- Purpose: clamp a removable tap to a container's threaded outlet by hand, and stay on the tap when undone.
- Datum: the container's flat front.
- Outlet: 1-1/8 in x 12 external thread from 5 to 19 mm, end face at 20 mm. A 40 mm flange fills the first 4 mm.
- Tap's inlet pipe: 23.4 mm in diameter, butting on that end face. It has a 25.5 mm shoulder whose far side, 37 mm from the datum, takes the clamping force. The nut goes on over the pipe's open end.
- The tap's barrel begins 57 mm from the datum.
- Room: 30 mm radius about the axis.
- Tightening: 1.5 N·m with wet fingers; a spanner may be used to free it.
- Water, ethanol and bleach splashes, -20 to 80 °C.
- Make 20,000 a year.

The nut must pass a 25.5 mm shoulder once and then pull on it. Its far end is a collar with a lip of 23.6 mm opening. Six slots, 13 mm deep, part the collar into fingers that spring over the shoulder. The lip then laps it by about 0.95 mm all round. PP can flex like this and still hold a thread. Ordinary PP turns brittle near 0 °C, so the nut needs an impact copolymer rated to -20 °C, and is snapped on at room temperature.

The nut is 34 mm long and starts 6 mm from the container, 2 mm clear of the flange. Thirteen millimetres of thread engage, about six turns.

Fingers turn a ribbed band, 17 mm long and 38.3 mm over its 48 ribs. Next to it is a hexagon, 31.5 mm across flats, for a spanner. The slots run out through the middle of the flats.

It is injection moulded with the thread and bore on an unscrewing core. The gate is on the end face toward the container, where it is hidden.

The model, in CadQuery:

```python
"""Lock nut, from its open end at z = 0, which sits 6 mm from the container's front; +z points away from the container."""

import math

import cadquery as cq

BOSS_D = 28.575
INLET_D = 23.4
NUT_D, NUT_L, NUT_RIBBED, NUT_RIBS = 37, 34, 17, 48
NUT_AF, NUT_HEX_L, NUT_SLOTS, SLOT_L = 31.5, 11, 6, 13
NUT_BORE, NUT_LIP, NUT_THREAD_L = 25.8, 3, 15


def nut_bore():
    """Thread, and the lip that snaps behind the shoulder on the tap's inlet pipe"""
    bore, lip = NUT_BORE / 2, INLET_D / 2 + 0.1
    return (
        cq.Workplane("XZ")
        .polyline([
            (0, 0), (BOSS_D / 2 + 0.6, 0), (BOSS_D / 2, 0.6), (BOSS_D / 2, NUT_THREAD_L),
            (bore + 0.2, NUT_THREAD_L + 1), (bore, NUT_L - NUT_LIP),
            (lip, NUT_L - NUT_LIP), (lip, NUT_L - 1.8), (lip + 1, NUT_L), (0, NUT_L),
        ])
        .close()
        .revolve(360, (0, 0, 0), (0, 1, 0))
    )


r, bore, collar_z = NUT_D / 2, NUT_BORE / 2, NUT_RIBBED + NUT_HEX_L

# Ribbed grip, hexagon and collar
grip = cq.Workplane(obj=cq.Solid.makeCone(r, r - 0.3, NUT_RIBBED))
rib = cq.Solid.makeCone(0.75, 0.55, NUT_RIBBED - 1)
ribs = (
    cq.Workplane("XY")
    .polarArray(r - 0.1, 0, 360, NUT_RIBS)
    .eachpoint(lambda loc: rib.moved(loc))
)
hex_r = NUT_AF / 2 / math.cos(math.radians(30))
hex_angles = [math.radians(30 + 60 * i) for i in range(6)]
hexagon = (
    cq.Workplane("XY", origin=(0, 0, NUT_RIBBED))
    .polyline([(hex_r * math.cos(a), hex_r * math.sin(a)) for a in hex_angles])
    .close()
    .extrude(NUT_HEX_L, taper=1)
)
collar = cq.Workplane(
    obj=cq.Solid.makeCone(
        NUT_AF / 2 - 0.25, NUT_AF / 2 - 0.4, NUT_L - collar_z, pnt=cq.Vector(0, 0, collar_z)
    )
)
nut = grip.union(ribs).union(hexagon).union(collar).cut(nut_bore())

# Slots that part the collar into spring fingers
slots = (
    cq.Workplane("XY", origin=(0, 0, NUT_L))
    .polarArray(bore, 0, 360, NUT_SLOTS)
    .rect(7, 2.4)
    .extrude(-SLOT_L, taper=2)
)

result = nut.cut(slots)
```
